Needed: the right-hand wall of a robot's weatherproof tower, 100 a year. A side rail and an antenna wing are mounted on it.

Datum: on the ground at the robot's middle; x to its left, y to the rear, z up, in mm.
- Profile shared with front, rear and roof: x -208 up to z 910, x -152 from there to z 998.
- Front edge: at x -208 from y -199 (z 523) to -26 (z 910); at x -152 from y -127 to -88 (z 998).
- Rear edge: y 313 up to z 849, then sloping to 216 at z 998. The inner face of the 2 mm rear wall lies there, and a weld fills the corner.
- Deck: z 540 behind y -60, a ramp ahead of it. M5 screws from below at x -193, y -20, 130 and 280.
- Rail: M5 screws at y -70, 70 and 200, z 657.5, pulling 520 N in all.
- Wing: M6 screws at y 10 and 130, z 952 and 984, running from frame posts that touch the wall's inner face. Its cables need a 26 mm way at y 70, z 968.
- The tower may stand 1 to 2 mm off its nominal place.

One blank of 2 mm 5052 makes flank, ledge and upper wall. The two right-angle folds of the 56 mm ledge stiffen the sheet across its length, and leave no seam where water would lie. A third fold turns a 24 mm foot inward, with three M5 clinch nuts over the deck's screws. The foot starts behind the ramp; ahead of it the flank's edge just follows the slope, 0.2 mm clear.

The wing must hang on the frame posts, not on this sheet. Its M6 screws therefore pass through 10 mm holes, which leave 2 mm all round. The wall is simply clamped between post and wing, wherever the tower ends up. The cable way needs such room too: with the tower 2 mm off, a 26 mm hole here would leave only 24 of the 26 mm needed. This hole is therefore 34 mm, and the wing's designer is asked for a grommet for a 5 mm panel, not 7 mm, so that it grips only the wing's wall and pad. Its 29 mm lip then clears this sheet by 0.5 mm with the tower 2 mm off, where a 30 mm hole would foul it. The rail's M5 screws get 6.5 mm holes, which leave 0.75 mm all round for the rail's own scatter.

Laser cutting places all these holes in the flat, and folding needs no tool of its own. A line 0.6 mm wide and 0.3 deep runs down the flank at y 75.

The model, in build123d:

```python
"""Side skin right."""

from math import acos, cos, degrees, radians, sin, tan
from build123d import *

SKIN, SKIN_R = 2, 2  # aluminium bodywork and its inside bend radius
FLANGE = 24  # width of a screwed flange
WIDE = {5: 6.5, 6: 7.5}  # clearance holes that take up the scatter of a weldment
CLINCH = {3: (4.2, 6.3, 1.5), 4: (5.4, 7.9, 2), 5: (6.4, 8.7, 2), 6: (8.7, 11, 4)}  # self-clinching nuts: hole, body, height
DECK_FLANK = 340
DECK_HIGH, DECK_LOW, RAMP_Y = 540, 505, -60
FRONT_HALF, FRONT_FOOT, RAKE, CHEEK_ANGLE = 68, -459, 24, 29
FLANK_X, CHEST_X, LEDGE_Z, BACK_Y, BACK_Z = 208, 152, 910, 315, 850
SEAM_Z = 999
SEAM_GAP = 2
ROOF_Z = 1090
ROOF_BACK = 158
FLANK_SEAM_Y, SCORE = 75, (0.6, 0.3)  # the line down each flank: its width and depth
RAIL_Z = (614, 701)
WING_SCREW_Z = (952, 984)
POST = 20
POST_Y = (10, 130)
POST_X = CHEST_X - SKIN - POST / 2
X, Y, Z = Vector(1, 0, 0), Vector(0, 1, 0), Vector(0, 0, 1)
UP = (Align.CENTER, Align.CENTER, Align.MIN)
SIDES = (1, -1)  # left, right
CUT = Mode.SUBTRACT


def at(x=0, y=0, z=0, way=Z, across=None):
    """A place whose own z points along way."""
    way = Vector(way).normalized()
    return Plane((x, y, z), x_dir=across or (X if abs(way.Z) > 0.999 else Z.cross(way)), z_dir=way).location


def sunk(places, depth):
    return [p * Pos(0, 0, -depth) for p in places]


def holes(d, places, depth=12, above=4):
    """Holes down the z of each place."""
    with Locations(*sunk(places, depth)):
        Cylinder(d / 2, depth + above, align=UP, mode=CUT)


def plane(point, normal):
    return Plane(point, z_dir=normal)


def level(z):
    return plane((0, 0, z), Z)


def inside(point, normal, t=SKIN):
    """The inner face of a sheet whose outer face passes through the point."""
    return plane(point, normal).offset(-t)


def handed(face, side):
    return face if side > 0 else plane((-face.origin.X, face.origin.Y, face.origin.Z), (-face.z_dir.X, face.z_dir.Y, face.z_dir.Z))


def corner(*three):
    a, b, c = (p.z_dir for p in three)
    da, db, dc = (p.z_dir.dot(p.origin) for p in three)
    return (b.cross(c) * da + c.cross(a) * db + a.cross(b) * dc) / a.dot(b.cross(c))


def folded(t, r, *facets):
    """A folded sheet. Each facet is its inner face, then the planes that bound it, in order. The first stays flat; each
    other is folded, with inside radius r, from the first one that it meets. Flanges that meet stand a little apart."""
    faces = [f[0] for f in facets]
    parent = {k: next(j for j in range(k) if faces[j] in facets[k][1:]) for k in range(1, len(facets))}
    rims = []
    for face, *bounds in facets:
        points = [corner(face, bounds[i - 1], b) for i, b in enumerate(bounds)]
        runs = list(zip(points, points[1:] + points[:1]))
        sense = 1 if sum(a.cross(b).dot(face.z_dir) for a, b in runs) > 0 else -1
        rims.append([plane(a, face.z_dir.cross(b - a) * sense) for a, b in runs])
    edge = lambda k, j: facets[k][1:].index(faces[j])
    bends = []
    for k, j in parent.items():
        angle = acos(faces[k].z_dir.dot(faces[j].z_dir))
        reach = -r if rims[k][edge(k, j)].z_dir.dot(faces[j].z_dir) < 0 else r + t
        for a, b in ((k, j), (j, k)):
            rims[a][edge(a, b)] = rims[a][edge(a, b)].offset(abs(reach) * tan(angle / 2))
        bends.append((k, j, angle, reach))
    for k, facet in enumerate(facets):
        for j, face in enumerate(faces):
            if face in facet[1:] and parent.get(k) != j and parent.get(j) != k:
                rims[k][edge(k, j)] = rims[k][edge(k, j)].offset(0.3)
    outlines = [[corner(face, rim[i - 1], cut) for i, cut in enumerate(rim)] for face, rim in zip(faces, rims)]
    solids = [Solid.extrude(Face(Wire.make_polygon(points)), face.z_dir * t) for face, points in zip(faces, outlines)]
    for k, j, angle, reach in bends:
        normal = faces[j].z_dir
        way, start = normal.cross(faces[k].z_dir).normalized(), outlines[j][edge(j, k)]
        spans = [sorted((outlines[a][(edge(a, b) + i) % len(outlines[a])] - start).dot(way) for i in (0, 1)) for a, b in ((k, j), (j, k))]
        a, b = start + way * max(s[0] for s in spans), start + way * min(s[1] for s in spans)
        solids.append(Solid.revolve(Face(Wire.make_polygon([a, b, b + normal * t, a + normal * t])), degrees(angle), Axis(a + normal * reach, way)))
    return solids[0].fuse(*solids[1:], tol=1e-5).clean() if bends else solids[0]


RAMP_NORMAL = Vector(0, DECK_LOW - DECK_HIGH, RAMP_Y + DECK_FLANK)
HIGH, LOW, RAMP = inside((0, 0, DECK_HIGH), Z), inside((0, 0, DECK_LOW), Z), inside((0, RAMP_Y, DECK_HIGH), RAMP_NORMAL)
TOWER_SCREWS = {s: [at(s * (FLANK_X - 15), y, DECK_HIGH - SKIN, -Z) for y in (-20, 130, 280)] for s in SIDES} | {0: [at(s * 40, FRONT_FOOT + 22, DECK_LOW - SKIN, -Z) for s in SIDES]}
RISE = Vector(0, sin(radians(RAKE)), cos(radians(RAKE)))


def raked(a, b, t=SKIN):
    """The sheet through two places (x, depth) that leans back with the front."""
    return inside((a[0], FRONT_FOOT + a[1], DECK_LOW), Vector(b[0] - a[0], b[1] - a[1], 0).cross(RISE), t)


def cheek_depth(x):
    return (x - FRONT_HALF) / tan(radians(CHEEK_ANGLE))


CHEEK = {s: handed(raked((FRONT_HALF, 0), (FLANK_X, cheek_depth(FLANK_X))), s) for s in SIDES}
FLANK = {s: inside((s * FLANK_X, 0, 0), X * s) for s in SIDES}
CHEST = {s: inside((s * CHEST_X, 0, 0), X * s) for s in SIDES}
LEDGE, BACK = inside((0, 0, LEDGE_Z), Z), inside((0, BACK_Y, 0), Y)
SLOPE = inside((0, BACK_Y, BACK_Z), (0, ROOF_Z - BACK_Z, BACK_Y - ROOF_BACK))
SEAM = level(SEAM_Z - SEAM_GAP / 2)
ON_LOW, ON_RAMP, ON_HIGH = (face.offset(SKIN + 0.2) for face in (LOW, RAMP, HIGH))
FLANK_SEAMS = {s: [Vector(s * FLANK_X, FLANK_SEAM_Y, z) for z in (RAIL_Z[1] + 1, LEDGE_Z - SKIN - SKIN_R - 1)] for s in SIDES}
RAIL_SCREWS = {s: [at(s * (FLANK_X - SKIN), y, sum(RAIL_Z) / 2, -X * s) for y in (-70, 70, 200)] for s in SIDES}
WING_SCREWS = {s: [at(s * (POST_X - POST / 2), y, z, -X * s) for y in POST_Y for z in WING_SCREW_Z] for s in SIDES}
WING_ROOM = 34  # hole round the wing's cable way: clears its grommet's 29 lip with the tower 2 off
WING_WAYS = {s: at(s * CHEST_X, sum(POST_Y) / 2, 968, X * s) for s in SIDES}


def side_skin(side):
    foot, lip = inside((0, 0, DECK_HIGH), -Z), plane((side * (FLANK_X - FLANGE), 0, 0), X)
    flank, chest, cheek = FLANK[side], CHEST[side], CHEEK[side]
    with BuildPart() as skin:
        add(folded(SKIN, SKIN_R, (flank, cheek, ON_RAMP, plane((0, RAMP_Y, 0), Y), foot, BACK, SLOPE, LEDGE), (LEDGE, flank, cheek, chest, SLOPE), (chest, LEDGE, cheek, SEAM, SLOPE),
                   (foot, flank, plane((0, RAMP_Y + 6, 0), Y), lip, BACK.offset(-1))))
        holes(CLINCH[5][0], TOWER_SCREWS[side], 6)
        holes(WIDE[5], RAIL_SCREWS[side])
        holes(10, WING_SCREWS[side], 26)  # clamped between post and wing, at whatever height it stands
        holes(WING_ROOM, [WING_WAYS[side]])
    return skin.part


side = -1

foot, top = FLANK_SEAMS[side]
with BuildPart() as skin:
    add(side_skin(side))
    with Locations(foot):
        Box(2 * SCORE[1], SCORE[0], top.Z - foot.Z, align=UP, mode=CUT)

result = skin.part
```
